We need a folding propeller blade for the drone rotors that turn anticlockwise seen from above. There are three such rotors with two blades each, so 900 a year, all matched in weight.

The blade swings on a vertical pivot 33 mm from the shaft. Its bush is 12 mm outside and 5.5 long. Hub and cap leave a 6 mm gap between two 26 mm friction washers, and the hub is 34 mm wide. The blade is flung open by spin and folds 93° either way.

A rotor must lift 65 N at 3,030 rpm and 105 N at 3,850. At top speed a blade of about 60 g pulls on its pivot with 1.55 kN. Neighbouring shafts are 825 mm apart, and tips should pass with at least 50 mm between them. Sun, spray and the odd stalk are part of the job.

Matched weight at 900 a year points to injection moulding, and glass-filled nylon takes a knock from a stalk.

The blade is 335 mm long from its pivot, so tips pass 89 mm apart. Its chord widens to 58 mm near the root and narrows towards the tip, while the pitch falls from about 20° to 10°. I shear the sections to their pitch instead of turning them, so that the mould opens straight. Most of the edge is 1 mm thick, which fills and survives handling.

The eye is 34 mm across and 6 thick, with a 12.2 mm hole for the bush. At 1.55 kN its net section of 131 mm² sees 12 MPa. Lift bends the flat neck harder: about 52 N at 0.21 m gives some 54 MPa. That needs a fatigue test before release.

The model, in build123d:

```python
"""Blade CCW."""

import functools
import math
from build123d import *

BLADE_L = 335
ROOT_R = 17
ROOT_T = 6
BUSH_HOLE = 12.2
NECK_L = 23
BLADE = (
    (17, -17, 6, 5.8, 0), (18, -23, 5.4, 2.4, 12), (21, -31, 4.5, 1.1, 19), (23, -35, 4.2, 1, 20.5), (23, -35, 4, 1, 20),
    (22, -34, 3.8, 1, 18), (21, -32, 3.6, 1, 16.5), (19, -29, 3.4, 1, 15), (17.5, -26.5, 3.1, 1, 14), (16, -24, 2.8, 1, 13),
    (14, -21, 2.5, 1, 12), (12, -18, 2.2, 1, 11), (9.5, -15.5, 1.9, 1, 10.5), (4, -12, 1.6, 1, 10),
)


def blade_stations():
    step = (BLADE_L - NECK_L) / (len(BLADE) - 1)
    return [(NECK_L + k * step, *row) for k, row in enumerate(BLADE)]


def blade_section(x, lead, trail, thick, edge, pitch):
    """A cambered aerofoil with blunt edges, sheared to its pitch so that it leaves the mould straight."""
    slope, chord = math.tan(math.radians(pitch)), (0, 0.06, 0.16, 0.33, 0.55, 0.78, 1)
    fullness = (0, 0.5, 0.82, 1, 0.87, 0.5, 0)
    top = [(x, y := lead + (trail - lead) * u, y * slope + edge / 2 + (thick - edge) * 0.8 * f) for u, f in zip(chord, fullness)]
    under = [(x, y := lead + (trail - lead) * u, y * slope - edge / 2 - (thick - edge) * 0.2 * f) for u, f in zip(chord, fullness)]
    return Face(Wire([Edge.make_spline(top, parameters=list(chord)), Edge.make_line(top[-1], under[-1]), Edge.make_spline(under[::-1], parameters=[1 - u for u in chord[::-1]]), Edge.make_line(under[0], top[0])]))


@functools.cache
def make_blade_ccw():
    with BuildPart() as blade:
        loft([blade_section(*station) for station in blade_stations()])
        with BuildSketch():
            Circle(ROOT_R)
            Rectangle(NECK_L, 2 * ROOT_R, align=(Align.MIN, Align.CENTER))
            Circle(BUSH_HOLE / 2, mode=Mode.SUBTRACT)
        extrude(amount=ROOT_T / 2, both=True)
    return blade.part


result = make_blade_ccw()
```
